Inside the upper free corner of each cabinet door, something must hold the two screws of the lock's catch. The door is a hollow of 1.5 mm 5052 aluminium sheet and can't take them itself.

Dimensions run from the door's hinge edge (u) and lower edge. The M4 screws come from the cabinet side, at u 148 and 171, height 603. They pass the door's 1.5 mm inner sheet first. Behind that sheet 13 mm of depth is free, up to the outer skin. The skin's top flange has its inner face at height 616.5 and its side flange at u 204.5; both can be welded to. The inner sheet stops 0.8 mm short of them. The space is free from u 30 and from height 587 upward.

Someone tugging at a locked door pulls the catch toward the cabinet with 331 N, and up to 430 N on the nearer screw. Left and right doors need the same piece: 600 a year.

The skin's two flanges are the stiff places in that corner, so the plate fills the corner and is welded to both. Being 5052 like the skin, it welds to it and is powder-coated with it.

It is a laser-cut rectangle, 70.5 x 27 x 3 mm, with three edges bevelled for welding. The length runs from the side flange to 14 mm past the farther screw. The height puts the upper edge on the top flange and leaves as much below the screws as above, so the same piece fits the other door after a half turn in its own plane, with the nuts still toward the outer skin. The catch is pulled at u 180.5, 13.5 mm below the top edge. Welded along the top edge alone, the plate would bend the 1.5 mm flange with 331 x 13.5 = 4470 N mm, which is 169 MPa over 70.5 mm; beside a weld, 5052 yields at 65 to 90 MPa. So the side edge must be welded over its full height too. Taken as one joint, the two edges then carry at most about 20 N for each millimetre, at the lower end of the side edge.

Square edges would leave no room for these welds. The plate lies against the inner sheet, a torch reaches it only from that side, and a 2 mm bead in the corner would hold the inner sheet off by 1.2 mm, since the sheet stops only 0.8 mm short of the flanges. So the plate has a bevel of 2 mm x 45° on its cabinet side, along the end at the side flange and both long edges, either of which may be the upper one. The bead fills the bevel and is dressed flush; its throat of 1.4 mm then carries 14 MPa.

Nobody can reach a loose nut once the door is closed. The plate takes two M4 clinch nuts, pressed in from the side of the outer skin. A pull on the screws then draws them deeper into the plate. They stand up 2 mm, well within the free depth.

The part in OpenSCAD (millimetres):

```openscad
// Lock plate.

$fn = 96;

OPENING_Z = [415, 1038];
THIN = 1.5;
THICK = 3;
CLINCH_SHANK = 5.4;
DOOR_W = 206;
DOOR_H = 618;
DOOR_Z = OPENING_Z[0] + 2;
LOCK_Z = 1020;
STRIKER_BOLTS = [148, 171];
LOCK_PLATE_U = 134;
WELD_BEVEL = 2;  // at 45 degrees; the bead fills it and is dressed flush
eps = 0.01;

// Round holes along x, reaching half of depth to each side of the points.
module holes(d, points, depth = 14) {
    for (p = points)
        translate(p)
            rotate([0, 90, 0])
                cylinder(d = d, h = depth, center = true);
}

// Welded into the top corner of the skin, behind the inner sheet; it takes the catch's screws.
//
// u runs along y. x = 0 is the door's face toward the cabinet, with x toward the outer skin;
// z = 0 is the screws' height, 603 above the door's lower edge.
module lock_plate() {
    half = DOOR_Z + DOOR_H - THIN - LOCK_Z;
    end = DOOR_W - THIN;
    back = THIN + THICK;

    difference() {
        // on the cabinet side, all edges but the free end; either long edge may be the upper one
        intersection() {
            // seen along z: the bevel at the welded end
            linear_extrude(height = 2 * (half + eps), center = true)
                polygon([
                    [THIN, LOCK_PLATE_U],
                    [back, LOCK_PLATE_U],
                    [back, end],
                    [THIN + WELD_BEVEL, end],
                    [THIN, end - WELD_BEVEL]
                ]);
            // seen along y: the bevels of the long edges
            translate([0, end + eps, 0])
                rotate([90, 0, 0])
                    linear_extrude(height = end - LOCK_PLATE_U + 2 * eps)
                        polygon([
                            [THIN, -half + WELD_BEVEL],
                            [THIN + WELD_BEVEL, -half],
                            [back + eps, -half],
                            [back + eps, half],
                            [THIN + WELD_BEVEL, half],
                            [THIN, half - WELD_BEVEL]
                        ]);
        }
        holes(CLINCH_SHANK, [for (u = STRIKER_BOLTS) [0, u, 0]]);
    }
}

lock_plate();
```
